This part closes the top of a mains-powered bench instrument, behind its front bezel.

Datum: middle of the bezel's rear face (y = 0), at the height of the mounting faces (z = 0); y rearward.

- It is held by M3 screws from below at (±62, 12) and (±62, 185), where flange and frame end at z = 0.
- Side panels stand 180 mm apart outside and end at z = −40. The case ends at y = 305.
- Screw heads on the frame rise to z = 5.
- A circuit board 112 mm wide leans up through the cover's front edge, with its screws as far back as y = 5.
- A hood sits on top at the front, held by M3 screws from inside at (±30, 18).
- It sits above a heater, so it must be flame-retardant. It is wiped with 70% ethanol, and no screws may show.
- Volume: 1,000 a year.

A rounded shell with hidden fixings, 1,000 times a year, pays for a mould. Flame-retardant ABS suits a mains case.

The shell is 180 × 305 mm, with 2.5 mm walls and 1° of draft, so it draws straight down off its core. It starts 1 mm above the side panels, and its top is at z = 9. That puts the inner face at 6.5 mm, 1.5 mm over the frame's screw heads. The front is open against the bezel, with a seam of 0.3 mm at the lower edge, which the draft widens to 1.1 mm at the top. The rear edge is rounded to 45 mm.

Four short bosses reach down to z = 0 and take M3 inserts, so the screws come from below and stay out of sight. They are cored, to avoid thick spots and sink marks on the visible top.

A notch 115 mm wide runs back to y = 8 and lets the board by. Two 3.4 mm holes pass the hood's screws.

The part in CadQuery (millimetres):

```python
"""Top cover. Heights count from the bench: the mounting faces, z = 0 in the brief, are at z = 338 here."""

from math import radians, tan
import cadquery as cq

CLEAR = {2: 2.4, 3: 3.4, 4: 4.5, 5: 5.5}


def sides(*points):
    """The points, then their mirror images across the middle plane."""
    return [(s * x, *rest) for s in (1, -1) for x, *rest in points]


half, depth = 90, 305
seam_z = 298
top_z = 347
wall, draft, seam = 2.5, 1, 0.3
top_radius = 45
top_bosses_front, top_bosses_rear, crest_bosses = sides((62, 12)), sides((62, 185)), sides((30, 18))
insert_seat = 5
panel_size = (112, 94)
plate_t = 12
bridge_z = 326
bridge_top = bridge_z + plate_t


def bosses(places, z, high):
    """Drafted bosses for M3 inserts, running down to the places at height z."""
    boss = cq.Solid.makeCone(3.6, 3.6 + high * tan(radians(0.5)), high)
    return (
        cq.Workplane("XY", origin=(0, 0, z))
        .pushPoints(places)
        .eachpoint(lambda loc: boss.moved(loc), True)
    )


def cores(places, z, high):
    """The inserts' seats, cored on up to the wall."""
    core = cq.Solid.makeCone(1.9, 1.9 - high * tan(radians(0.7)), high)
    plane = cq.Workplane("XY", origin=(0, 0, z))
    seats = plane.pushPoints(places).circle(2).extrude(insert_seat)
    return seats.union(plane.pushPoints(places).eachpoint(lambda loc: core.moved(loc), True))


def top_body(inset=0):
    return (
        cq.Workplane("XY", origin=(0, seam, seam_z + 1))
        .rect(2 * (half - inset), depth - seam - inset, centered=(True, False))
        .extrude(top_z - seam_z - 1 - inset, taper=draft)
        .faces(">Z").edges(">Y").fillet(top_radius - inset)
        .faces(">Z").edges("|Y").fillet(wall + 0.5 - inset)
    )


places = top_bosses_front + top_bosses_rear
boss_high = top_z - wall - bridge_top
roof = cq.Workplane("XY", origin=(0, 0, top_z - wall))

# lets the panel board by, under the crest
notch = roof.rect(panel_size[0] + 3, 16).extrude(wall).edges("|Z").fillet(2)
crest_holes = roof.pushPoints(crest_bosses).circle(CLEAR[3] / 2).extrude(wall)

cover = (
    top_body()
    .cut(top_body(wall))
    .union(bosses(places, bridge_top, boss_high))
    .cut(cores(places, bridge_top, boss_high))
    .cut(notch)
    .cut(crest_holes)
)

result = cover
```
